This part holds the camera and video antenna over the control board of a 27 g racing quadcopter. In an upside-down landing from 2 m it takes the blow once the antennas have bent, about 0.5 J.

Coordinates run from the craft's centre and lowest point, nose toward −y. It stands on four posts with tops at z 16.2: (±18, 0), (0, 18) and (0, −18.2), the last leaning 8° forward. The side posts end in cones 2.7 mm wide and 0.4 mm tall. Screws are 1.4 mm with 3.3 mm heads.

The camera has a 9.5 mm lens barrel and, behind it, a block 11 mm wide. At its lowest setting the lens axis passes (0, −10.9, 28.9) and points 20° up. Pilots must be able to reset it in steps to 45° with a screwdriver. The antenna's tail is 2.3 mm thick, and its 2.6 mm coax plug must pass through.

Guard rings of 35.1 mm stand at (±23, ±23). Yearly need: 30,000.

A hinge would add parts and mass high up, so the canopy itself bends. That calls for polypropylene, moulded as 1 mm strips with rounded edges.

The rear strap has four holes about 2.5 mm apart and a slot that narrows to 1.7 mm. Moving the rear screw from one to the next steepens the lens. The screw holes follow the mould's opening, 20° off upright, so they are 1.9 mm long to pass a 1.4 mm screw. Conical seats under the side feet find the posts.

The lens sits in a collar 11.2 mm across with a 9.75 mm bore. Two lower ribs, 0.15 mm tight, press the barrel against an upper one, so it needs no screw. Two keys 11.1 mm apart keep the camera level.

The antenna's plug passes a window 4.9 mm wide. The tail then snaps through a 1.9 mm throat into a 2.3 mm keyhole.

The collar and the back of the face plate lie across the mould's opening, so each takes a slide.

The model, in CadQuery:

```python
"""Canopy."""

import math
import cadquery as cq

BOARD_PITCH = 25.5  # whoop board pattern, turned 45 degrees
POST_R = BOARD_PITCH / math.sqrt(2)
DRAFT = 0.6
POST_SEAT = 11
POST_D = 2.8
SPIGOT_H, SPIGOT_CONE = 0.4, 25  # the side posts end in cones, which centre the canopy's feet
FRONT_LEAN = 8
FRONT_PIVOT = 1.3
BOARD_T = 1.6
GROMMET_FLANGE = 1.3
GROMMET_CROWN = 2.3
BOARD_Z = POST_SEAT + GROMMET_FLANGE
BOARD_TOP = BOARD_Z + BOARD_T
POST_TOP = BOARD_TOP + GROMMET_CROWN
CANOPY_T, CANOPY_EDGE = 1, 0.25
TILT = 20  # of the lens above level, with the screw in the last hole of the rear strap
PLATE_AT = (-10.9, 28.9)  # y and z where the lens axis meets the middle of the face plate
PLATE_HALF, PLATE_SPLIT, PLAN_FRONT = 7, -4, -17
BEVEL_W, BEVEL_DEPTH = 0.8, 0.35  # along both sides of the face plate
SHOULDER = [(PLATE_HALF, 5.5), (4.6, 7.2), (3.5, 9.9)]  # half width, and height above the lens axis
FOOT_Z = POST_TOP + CANOPY_T / 2
FOOT_R, FOOT_BLEND, FOOT_HOLE_W, FOOT_HOLE_L = 2.2, 1.5, 1.5, 1.9
HOOP_RISE, HOOP_R, HOOP_HALF = 17.1, 6.3, 3.5
STRAP_KNEE, STRAP_KNEE_R, STRAP_HEEL, STRAP_HEEL_R = (8.9, 20.8), 8, 15.7, 2.5
STRAP_EDGE = [(3, 4.3), (HOOP_HALF, -1.5), (HOOP_HALF, -11.5), (PLATE_HALF, -13.5)]  # half width and y, from the rear foot forward
TILT_HOLES, TILT_PITCH = 4, 2.6
TOP_WINDOW_W, TOP_WINDOW_SILL, TOP_WINDOW_L = 4.7, 6.5, 8.3
STRAP_SLOT = (2.9, 1.7, 2, 8.4, 0.7)  # width at the front and at the rear, from y, to y, corner radius
AERIAL_WINDOW = [(2.45, -5.3), (2.45, -2.4), (0, -1)]  # half width and y
CLIP_Y = -0.9
CLIP_D = 2.3
CURL_R, TONGUE_R, TONGUE_LEAN, TONGUE_HALF, TONGUE_TIP = 5.5, 0.9, 0.3, 2.8, -22.2
TONGUE_SLOT_W, TONGUE_SLOT_L, TONGUE_SLOT_AT, TONGUE_SLOT_FLARE = 1.3, 3.9, -9.2, 14
ARCH_HALF, ARCH_TOP = 4, 22
SIDE_LEG_OUTER = [(9.2, PLAN_FRONT), (9.7, -10.4), (11.6, -7.6)]  # x and y of the side legs' edges, toward the foot
SIDE_LEG_INNER = [(9.6, -4.5), (7, -9), (ARCH_HALF, -12.6)]
SIDE_LEG_FLARE = [(PLATE_HALF, 24.5), (7.6, 21.5), (9.4, 18.6)]  # x and z of their edge, seen from ahead
SIDE_SLOTS, SIDE_SLOT_W = [((7.6, -11), (10.3, -6.5)), ((11.7, -4.9), (14.8, -2.4))], 1.1
COLLAR_D, COLLAR_L, COLLAR_HOOD, COLLAR_BLEND = 11.2, 6.5, 8, 0.6
LENS_D = 9.5
LENS_PLAY, LENS_RIB_W = 0.25, 1.2
LENS_RIBS = {90: 0, 210: 0.15, 330: 0.15}  # angle and interference; the collar's wall springs between the ribs, so that 15 N pushes the lens in
KEY_T, KEY_H, KEY_PLAY = 0.8, 1.2, 0.1  # two keys on the back of the face plate keep the camera level
LENS_FRONT = 6.3
LENS_HEAD_L = 3.6
BLOCK_W = 11
BLOCK_H = 6
TAPER = math.tan(math.radians(DRAFT))
FRONT_SEAT = cq.Location((0, -POST_R, POST_TOP - FRONT_PIVOT)) * cq.Location((0, 0, 0), (1, 0, 0), FRONT_LEAN) * cq.Location((0, 0, FRONT_PIVOT))


def polar(radius, angle):
    return radius * math.cos(math.radians(angle)), radius * math.sin(math.radians(angle))


def at(place, *point):
    return (place * cq.Location(point)).toTuple()[0]


def spigot():
    """The cone on a side post, and its seat under the canopy's foot."""
    root = POST_D / 2 - TAPER * (POST_TOP - POST_SEAT)
    return cq.Solid.makeCone(root, root - SPIGOT_H * math.tan(math.radians(SPIGOT_CONE)), SPIGOT_H)


def on_plate(rise):
    """y and z in the middle of the face plate, so far above the lens axis."""
    return PLATE_AT[0] + rise * math.sin(math.radians(TILT)), PLATE_AT[1] + rise * math.cos(math.radians(TILT))


PLATE_FOOT = on_plate((FOOT_Z - PLATE_AT[1]) / math.cos(math.radians(TILT)))
LENS = cq.Plane(origin=(0, *PLATE_AT), xDir=(1, 0, 0), normal=(0, -math.cos(math.radians(TILT)), math.sin(math.radians(TILT))))
SPINE = ([(POST_R + 4, FOOT_Z), (STRAP_HEEL, FOOT_Z), STRAP_KNEE, on_plate(HOOP_RISE), on_plate(PLATE_SPLIT)], [STRAP_HEEL_R, STRAP_KNEE_R, HOOP_R])
CURL = ([on_plate(PLATE_SPLIT), PLATE_FOOT, (4, FOOT_Z)], [CURL_R])
FRONT_FOOT = [at(FRONT_SEAT, 0, y + POST_R, CANOPY_T / 2)[1:] for y in (PLATE_FOOT[0] - TONGUE_LEAN, -POST_R, TONGUE_TIP - 1)]  # heel, screw and toe
TONGUE = ([on_plate(PLATE_SPLIT), on_plate(PLATE_SPLIT - 1), FRONT_FOOT[0], FRONT_FOOT[2]], [10, TONGUE_R])


def rounded(sketch, corners, radii):
    """Draw a line through the corners, with a radius for each one between the two ends."""
    sketch = sketch.moveTo(*corners[0])
    for before, corner, after, radius in zip(corners, corners[1:], corners[2:], radii):
        if radius == 0:
            sketch = sketch.lineTo(*corner)
            continue
        corner = cq.Vector(*corner)
        back, on = (cq.Vector(*before) - corner).normalized(), (cq.Vector(*after) - corner).normalized()
        half = back.getAngle(on) / 2
        start, end = [corner + way * (radius / math.tan(half)) for way in (back, on)]
        middle = corner + (back + on).normalized() * (radius / math.sin(half) - radius)
        sketch = sketch.lineTo(start.x, start.y).threePointArc((middle.x, middle.y), (end.x, end.y))
    return sketch.lineTo(*corners[-1])


def beside(line, shift):
    """The corners and radii of a parallel line, so far to the left."""
    corners = [cq.Vector(*corner) for corner in line[0]]
    lefts = [cq.Vector(0, 0, 1).cross(b - a).normalized() for a, b in zip(corners, corners[1:])]
    moved = [p + (a + b) * (shift / (1 + a.dot(b))) for p, a, b in zip(corners, [lefts[0], *lefts], [*lefts, lefts[-1]])]
    radii = [r - shift * math.copysign(1, a.cross(b).z) for r, a, b in zip(line[1], lefts, lefts[1:])]
    return [(p.x, p.y) for p in moved], radii


def prism(plan, direction):
    """An outline at the feet's level, drawn out through the whole canopy."""
    face = plan.reset().faces().val().moved(cq.Location(cq.Vector(0, 0, FOOT_Z) - direction * 2))
    return cq.Workplane(obj=cq.Solid.extrudeLinear(face, direction * 30))


def band(line, outline):
    """A strip of the canopy's thickness along that middle line, trimmed to an outline, with round edges."""
    middle = rounded(cq.Workplane("YZ"), *line).wire().val()
    (left, left_radii), (right, right_radii) = beside(line, CANOPY_T / 2), beside(line, -CANOPY_T / 2)

    def on_skin(edge):
        return all(middle.distance(cq.Vertex.makeVertex(0, p.y, p.z)) > 0.49 * CANOPY_T for p in edge.positions([0, 0.5, 1]))

    strip = rounded(
        cq.Workplane("YZ", origin=(-POST_R - 4, 0, 0)),
        [*left, *right[::-1]],
        [*left_radii, 0, 0, *right_radii[::-1]],
    ).close().extrude(2 * (POST_R + 4))
    return strip.intersect(outline).edges("not |X").filter(on_skin).fillet(CANOPY_EDGE)


def strap_slot():
    front, rear, start, end, radius = STRAP_SLOT
    outline = cq.Workplane().polyline([(-front / 2, start), (front / 2, start), (rear / 2, end), (-rear / 2, end)]).close()
    return cq.Sketch().face(outline.val()).vertices().fillet(radius).reset().wires().val()


def aerial_window():
    outline = cq.Workplane().polyline([*AERIAL_WINDOW, *[(-x, y) for x, y in AERIAL_WINDOW[-2::-1]]]).close()
    return (
        cq.Sketch()
        .face(outline.val())
        .vertices("<Y")
        .fillet(1.9)
        .reset()
        .vertices(cq.selectors.BoxSelector((-PLATE_HALF, AERIAL_WINDOW[1][1] - 0.1, -1), (PLATE_HALF, 0, 1)))
        .fillet(1.2)
        .reset()
        .wires()
        .val()
    )


def rear_strap():
    """From the rear foot over the hoop and down the face plate."""
    edge = [(FOOT_R, POST_R), *STRAP_EDGE[:-1], (PLATE_HALF + 1, STRAP_EDGE[-1][1]), (PLATE_HALF + 1, PLAN_FRONT)]
    outline = (
        rounded(cq.Workplane(), [*[(-x, y) for x, y in edge], *edge[::-1]], [8, 8, 0.5, 0, 0, 0, 0, 0.5, 8, 8])
        .threePointArc((0, POST_R + FOOT_R), (-FOOT_R, POST_R))
        .close()
    )
    plan = (
        cq.Sketch()
        .face(outline.val())
        .vertices(">Y")
        .fillet(FOOT_BLEND)
        .reset()
        .face(strap_slot(), mode="s")
        .face(aerial_window(), mode="s")
        .push([(0, POST_R - k * TILT_PITCH) for k in range(TILT_HOLES)])
        .slot(FOOT_HOLE_L - FOOT_HOLE_W, FOOT_HOLE_W, 90, mode="s")
    )
    keyhole = cq.Sketch().push([(0, CLIP_Y)]).circle(CLIP_D / 2)
    top = (SHOULDER[-1][0] - 0.4, SHOULDER[-1][1] + 1)
    shoulders = (
        rounded(
            cq.Workplane(LENS).workplane(offset=1),
            [(PLATE_HALF, PLATE_SPLIT - 1), *SHOULDER[:-1], top, (PLATE_HALF + 2, top[1]), (PLATE_HALF + 2, PLATE_SPLIT - 1)],
            [1.5, 3, 0, 0],
        )
        .close()
        .extrude(-HOOP_R - 3)
        .mirror("YZ", union=True)
    )
    top_window = (
        cq.Workplane(LENS)
        .workplane(offset=1)
        .center(0, TOP_WINDOW_SILL + HOOP_R / 2)
        .rect(TOP_WINDOW_W, HOOP_R)
        .extrude(-TOP_WINDOW_L - 1)
        .edges(cq.selectors.ParallelDirSelector(LENS.zDir))
        .fillet(0.6)
    )
    return band(SPINE, prism(plan, LENS.yDir)).cut(prism(keyhole, LENS.yDir)).cut(shoulders).cut(top_window)


def side_legs():
    """They curl back under the face plate and sweep out to the side posts."""
    front, back = [(POST_R + x, y) for x, y in (polar(FOOT_R, -60), polar(FOOT_R, 130))]
    outline = rounded(cq.Workplane(), [*SIDE_LEG_OUTER, front], [3, 8]).threePointArc((POST_R + FOOT_R, 0), back)
    outline = rounded(outline, [back, *SIDE_LEG_INNER, (0, SIDE_LEG_INNER[-1][1]), (0, PLAN_FRONT)], [8, 6, 0, 0]).close()
    plan = cq.Sketch().face(outline.val()).vertices(">X or >Y").fillet(FOOT_BLEND).reset()
    for start, end in SIDE_SLOTS:
        angle = math.degrees(math.atan2(end[1] - start[1], end[0] - start[0]))
        plan = plan.push([((start[0] + end[0]) / 2, (start[1] + end[1]) / 2)]).slot(math.dist(start, end), SIDE_SLOT_W, angle, mode="s").reset()
    plan = plan.push([(POST_R, 0)]).slot(FOOT_HOLE_L - FOOT_HOLE_W, FOOT_HOLE_W, 90, mode="s")
    arch = cq.Workplane("XZ").center(0, ARCH_TOP - 5).rect(2 * ARCH_HALF, 10).extrude(POST_R).edges("|Y").fillet(0.8)
    return band(CURL, prism(plan, LENS.yDir).mirror("YZ", union=True)).cut(leg_flare()).cut(arch)


def front_leg():
    half = [(TONGUE_HALF, PLATE_AT[0]), (TONGUE_HALF, -13.8), (FOOT_R, -16), (FOOT_R - 0.1, -POST_R - 1.2)]
    outline = rounded(cq.Workplane(), [*[(-x, y) for x, y in half], (0, TONGUE_TIP), *half[::-1]], [3, 4, 2, 0.9, 2, 4, 3]).close()
    plan = cq.Sketch().face(outline.val())
    hole = cq.Sketch().push([(0, FRONT_FOOT[1][0])]).slot(FOOT_HOLE_L - FOOT_HOLE_W, FOOT_HOLE_W, 90)
    return band(TONGUE, prism(plan, cq.Vector(0, 0, 1))).cut(prism(hole, LENS.yDir))


def tongue_slot():
    slot = cq.Sketch().rect(TONGUE_SLOT_W, TONGUE_SLOT_L).vertices().fillet(0.5).reset()
    return cq.Workplane("XY", origin=(0, TONGUE_SLOT_AT, -CANOPY_T / 2)).placeSketch(slot).extrude(1.8 * CANOPY_T, taper=-TONGUE_SLOT_FLARE)


def leg_flare():
    """What is taken off the side legs, seen from ahead, where they sweep out of the face plate."""
    low = SIDE_LEG_FLARE[-1]
    return (
        cq.Workplane("XZ", origin=(0, -8, 0))
        .moveTo(PLATE_HALF, PLATE_AT[1])
        .lineTo(*SIDE_LEG_FLARE[0])
        .spline(SIDE_LEG_FLARE[1:], tangents=[(0, -1), (1, -1)], includeCurrent=True)
        .lineTo(low[0] + 3, low[1] - 0.8)
        .lineTo(low[0] + 3, PLATE_AT[1])
        .close()
        .extrude(8)
        .mirror("YZ", union=True)
    )


def collar():
    """About the lens axis; its top stands out as a hood, and a rib ties it to the face plate."""
    r, face = COLLAR_D / 2, CANOPY_T / 2
    foot, wall = (r + COLLAR_BLEND, face - 0.1), (r + 0.08, face + 1.5 * COLLAR_BLEND)
    above = (
        cq.Workplane("XY")
        .box(4 * COLLAR_D, 4 * COLLAR_D, COLLAR_L, centered=(True, True, False))
        .rotate((0, 0, 0), (1, 0, 0), COLLAR_HOOD)
        .translate((0, 0, COLLAR_L))
    )
    rib = (
        cq.Workplane("YZ", origin=(-0.45, 0, 0))
        .polyline([(r - 0.3, -0.3), (r + 0.8, -0.3), (r + 0.6, 1.8), (r - 0.3, 3.8)])
        .close()
        .extrude(0.9)
    )
    return (
        cq.Workplane("XZ")
        .moveTo(r - 0.05, COLLAR_L + 1)
        .lineTo(*wall)
        .tangentArcPoint(foot, relative=False)
        .lineTo(foot[0], -face)
        .lineTo(0, -face)
        .lineTo(0, COLLAR_L + 1)
        .close()
        .revolve(360, (0, 0, 0), (0, 1, 0))
        .cut(above)
        .faces(">Z")
        .edges()
        .fillet(CANOPY_EDGE)
        .union(rib)
    )


def camera_keys():
    """One on each side of the lens holder's block, with a lead-in."""
    inside, back = (BLOCK_W + KEY_PLAY) / 2, -CANOPY_T / 2
    return (
        cq.Workplane("XZ", origin=(0, BLOCK_H / 2, 0))
        .polyline([(inside, 0), (inside, back - KEY_H + 0.5), (inside + 0.3, back - KEY_H), (inside + KEY_T - 0.1, back - KEY_H), (inside + KEY_T, 0)])
        .close()
        .extrude(BLOCK_H)
        .mirror("YZ", union=True)
    )


def plate_bevels():
    start, slope = (PLATE_HALF - BEVEL_W, CANOPY_T / 2), BEVEL_DEPTH / BEVEL_W
    return (
        cq.Workplane("XZ", origin=(0, COLLAR_D, 0))
        .polyline([(start[0] - 0.2, start[1] + 0.2 * slope), (start[0] + 1.1, start[1] - 1.1 * slope), (start[0] + 1.1, start[1] + 0.2 * slope)])
        .close()
        .extrude(2 * COLLAR_D)
        .mirror("YZ", union=True)
    )


def lens_seat():
    """The collar's bore. The lens's head runs up the long ramps of the two lower ribs, which press it against the upper one."""
    lens, bore, neck = LENS_D / 2, (LENS_D + LENS_PLAY) / 2, LENS_FRONT - LENS_HEAD_L
    seat = cq.Workplane("XY", origin=(0, 0, -CANOPY_T)).circle(bore).extrude(COLLAR_L + 3)
    for angle, grip in LENS_RIBS.items():
        rib = (
            cq.Workplane("XZ", origin=(0, LENS_RIB_W / 2, 0))
            .polyline([(lens, -CANOPY_T), (bore + 0.02, -CANOPY_T), (bore + 0.02, LENS_FRONT - 0.6), (lens - grip, LENS_FRONT - 1.2), (lens - grip, neck + 0.5)])
            .close()
            .extrude(LENS_RIB_W)
        )
        seat = seat.cut(rib.rotate((0, 0, 0), (0, 0, 1), angle))
    return seat


def on_lens(part):
    """A part drawn about the Z axis, set on the lens axis."""
    return part.val().moved(LENS.location)


canopy = (
    rear_strap()
    .add(side_legs())
    .add(front_leg())
    .combine()
    .cut(on_lens(tongue_slot()))
    .cut(on_lens(plate_bevels()))
    .union(on_lens(collar()))
    .union(on_lens(camera_keys()))
    .cut(on_lens(lens_seat()))
)
for x in (POST_R, -POST_R):
    canopy = canopy.cut(spigot().moved(cq.Location((x, 0, POST_TOP))))

result = canopy
```
